Design the stiffener that props the long side of a robot pedestal's head plate; 300 are needed a year. From the foot of the column's side face (x outward, z up), it meets the column from z = 0 to 309, the foot plate's top at z = 0 out to x = 85, and the underside of the head plate at z = 309 out to x = 492, all in the plane y = 0. M12 screws enter the head plate from below at x = 17, 245 and 477, y = ±46, and M16 platen bolts stand at x = 60, y = ±70, so both need tool room. The traverse beam's load bends it with up to 1.1 kNm at x = 450 and 1.8 kNm at the column.

The moment grows toward the column, so the web does too: about 85 mm deep at x = 449, 144 mm at x = 129, and the full 309 mm at the column. One flat plate in S235 does this, cut by laser, with no bends.

At 15 mm thick, the shallow outer section sees 1.1 x 10⁶ / (15 x 85²/6) ≈ 61 MPa even if the beam above carried nothing. At the column it is about 8 MPa.

A leg 84 mm wide stands on the foot plate and ends 1 mm inside its edge; the top ends 2 mm inside the head plate's. The thin plate leaves nearly 30 mm between its face and the M12 heads. The four corners of the free edge are rounded to 12 mm. It is painted after welding.

The part in build123d (millimetres):

```python
"""Long web."""

from build123d import *

COLUMN_H = 309
WEB_T = 15
LONG_WEB = [(0, 0), (84, 0), (84, 98), (129, 165), (449, 224), (490, 290), (490, COLUMN_H), (0, COLUMN_H)]
Y = Vector(0, 1, 0)


def outline(corners, radius=0):
    """A face through corners (a, b), rounded by radius or by a corner's own third number."""
    with BuildSketch() as face:
        Polygon(*[c[:2] for c in corners], align=None)
        for a, b, *own in corners:
            if r := (own[0] if own else radius):
                fillet(face.vertices().sort_by_distance((a, b, 0))[0], r)
    return face.sketch


def along_y(face, y0, y1, mode=Mode.ADD):
    """Extrudes a face drawn in (x, z)."""
    extrude(Plane.XZ.offset(-y0) * face, y1 - y0, dir=Y, mode=mode)


with BuildPart() as web:
    along_y(outline([(x, z, 12 if 0 < z < COLUMN_H else 0) for x, z in LONG_WEB]), -WEB_T / 2, WEB_T / 2)

result = web.part
```
